An underwater gripper has two jaws that swing 40 degrees each about upright pivots. It picks up rope, pipes and stones of up to 0.5 kg in water. Please design the jaw so that one shape serves both sides.

Datum: the jaw's own pivot, a 7 mm bush. The gripper's midline lies 20 mm away. A 4 mm pin drives the jaw; it runs parallel to the midline, 14 mm from the pivot, from 5.1 ahead (open) to 5.1 behind (shut). It sits in a fork 20 wide about the midline and 12 high, with a slot 6.6 high. The head around the pivot is 20.6 high inside, with 0.2 mm washers above and below the jaw. Its rear wall is 19 behind; a post 17 wide stands on the midline 15 to 21 ahead.

A camera dome ends 78 ahead of the pivot, and the fingers must reach at least 50 beyond it when shut, and open 150 mm or more. The pin gives the jaw up to 4,120 N mm. Salt water. 200 a year.

A curved, ribbed finger, a hub and a thin tongue in one piece would be slow to mill, and 200 a year carry a wax tool. So it is investment cast in 316, with the 7 mm bore reamed and the hub's ends faced. The shape is the same above and below its middle plane, so turned over it is the other jaw.

The hub is 20 mm high, which with both washers leaves 0.2 mm of play. A casting can stray by as much, so the hub is cast 0.5 mm over at each end and faced to 20 mm, +0/-0.1. It is cut back to a radius of 9.5 where the fork passes. A tongue 6 mm thick has a 4.25 slot, open at its end, for the pin.

The finger reaches 146 mm, which is 67 beyond the dome when shut, and the tips open to about 195. It is 15 high and 3.5 thick, with a rib outside that fades towards the tip as the bending does. At the limit the tip presses with 4,120 / 146 = 28 N, about 35 MPa at mid-finger. The gripping face is wavy, with four rows of small pits.

The part in CadQuery (millimetres):

```python
"""Jaw."""

from math import asin, atan, cos, degrees, radians, sin
import cadquery as cq

PIVOT_Y = 20
PIVOT_D = 7
JAW_HUB_R = 16.5
JAW_HUB_H = 20
FINGER_FACE = [(-10, -6.5), (-28, -4), (-55, 3.5), (-82, 8.5), (-102, 2.5), (-122, -0.9), (-146, 0.8)]
FINGER_CURVE = cq.Edge.makeSpline([cq.Vector(*p) for p in FINGER_FACE])
JAW_SHUT = min(degrees(asin(PIVOT_Y / p.Length) - atan(p.y / p.x)) for p in FINGER_CURVE.positions([k / 100 for k in range(90, 101)]))  # the tips meet
JAW_SWING = 40
PIN_Y, PIN_D, TONGUE_R, TONGUE_W, TONGUE_T = 6, 4, 17.5, 9.6, 6
LEVER = PIVOT_Y - PIN_Y
TONGUE_ANGLE = JAW_SWING / 2 - JAW_SHUT
CLEVIS_W = 20
FINGER_H, FINGER_T, RIB_T, RIB_H, PIT, PIT_PITCH, PIT_DEPTH = 15, 3.5, 4, 7.5, 1.8, 3.8, 0.6
UP = cq.Vector(0, 0, 1)


def polar(r, angle, z=0):
    return cq.Vector(r * cos(radians(angle)), r * sin(radians(angle)), z)


def finger_line(offset, steps=24):
    """Points along the finger, offset(u) outside its gripping face."""
    return [FINGER_CURVE.positionAt(k / steps) + FINGER_CURVE.tangentAt(k / steps).cross(UP) * offset(k / steps) for k in range(steps + 1)]


def finger_strip(inner, outer):
    a, b = finger_line(inner), finger_line(outer)
    return (
        cq.Workplane("XY")
        .spline(a)
        .lineTo(b[-1].x, b[-1].y)
        .spline(b)
        .moveTo(b[0].x, b[0].y)
        .lineTo(a[0].x, a[0].y)
        .wire()
    )


def face_y(x):
    """Height of the gripping face at x."""
    low, high = 0.0, 1.0
    for _ in range(40):
        middle = (low + high) / 2
        if FINGER_CURVE.positionAt(middle).x > x:
            low = middle
        else:
            high = middle
    return FINGER_CURVE.positionAt(low).y


PIT_COLUMNS = [-34 - PIT_PITCH * k for k in range(29)]


def jaw_casting():
    """The starboard jaw about its pivot; turned over, it is the port jaw."""
    core, slot = PIVOT_Y - CLEVIS_W / 2 - 0.5, 270 + TONGUE_ANGLE
    first, last = 270 - JAW_SHUT, 270 + JAW_SWING - JAW_SHUT
    part = cq.Workplane("XY").cylinder(JAW_HUB_H, JAW_HUB_R).edges("%CIRCLE").chamfer(1.5)

    # room for the clevis
    start, middle, end = polar(core, first), polar(core, slot), polar(core, last)
    corners = [end + polar(JAW_HUB_H, last + 90), polar(2 * JAW_HUB_H, slot), start + polar(JAW_HUB_H, first - 90)]
    room = cq.Workplane("XY").moveTo(start.x, start.y).threePointArc((middle.x, middle.y), (end.x, end.y))
    for corner in corners:
        room = room.lineTo(corner.x, corner.y)
    part = part.cut(room.close().extrude(JAW_HUB_H, both=True))

    # slotted tongue
    tongue = (
        cq.Workplane(cq.Plane((0, 0, 0), polar(1, slot), (0, 0, 1)))
        .moveTo(TONGUE_R / 2, 0)
        .rect(TONGUE_R, TONGUE_W)
        .extrude(TONGUE_T / 2, both=True)
        .moveTo(LEVER + 4.5, 0)
        .slot2D(10 + PIN_D + 0.25, PIN_D + 0.25)
        .extrude(TONGUE_T, both=True, combine="cut")
    )
    part = part.union(tongue)
    part = (
        part.edges("%CIRCLE")
        .filter(lambda edge: abs(edge.radius() - core) < 0.01 and abs(edge.Center().z) < TONGUE_T)
        .fillet(0.5)
    )

    part = part.union(finger_strip(lambda u: 0, lambda u: FINGER_T).extrude(FINGER_H / 2, both=True))
    rib = finger_strip(lambda u: 1.5, lambda u: 2.5 + (FINGER_T + RIB_H - 2.5) * (1 - u ** 1.5))
    part = part.union(rib.extrude(RIB_T / 2, both=True))

    back = cq.Edge.makeSpline(finger_line(lambda u: FINGER_T))

    def along_back(edge):
        return edge.Length() > back.Length() / 2 and back.distance(cq.Vertex.makeVertex(*edge.positionAt(0.5).toTuple())) < RIB_T

    def at_hub(edge):
        p = edge.positionAt(0.5)
        return abs(cq.Vector(p.x, p.y, 0).Length - JAW_HUB_R) < 0.01 and p.x < -0.8 * JAW_HUB_R

    part = part.edges().filter(along_back).fillet(0.6)
    part = part.edges().filter(at_hub).fillet(0.6)

    pits = []
    for x in PIT_COLUMNS:
        y = face_y(x) + PIT_DEPTH - 1
        pits += [(x, y, (row - 1.5) * (PIT_PITCH - 0.3)) for row in range(4)]
    return part.cut(cq.Workplane("XY").pushPoints(pits).box(PIT, 2, PIT))


result = jaw_casting().cut(cq.Workplane("XY").cylinder(JAW_HUB_H + 2, PIVOT_D / 2))
```
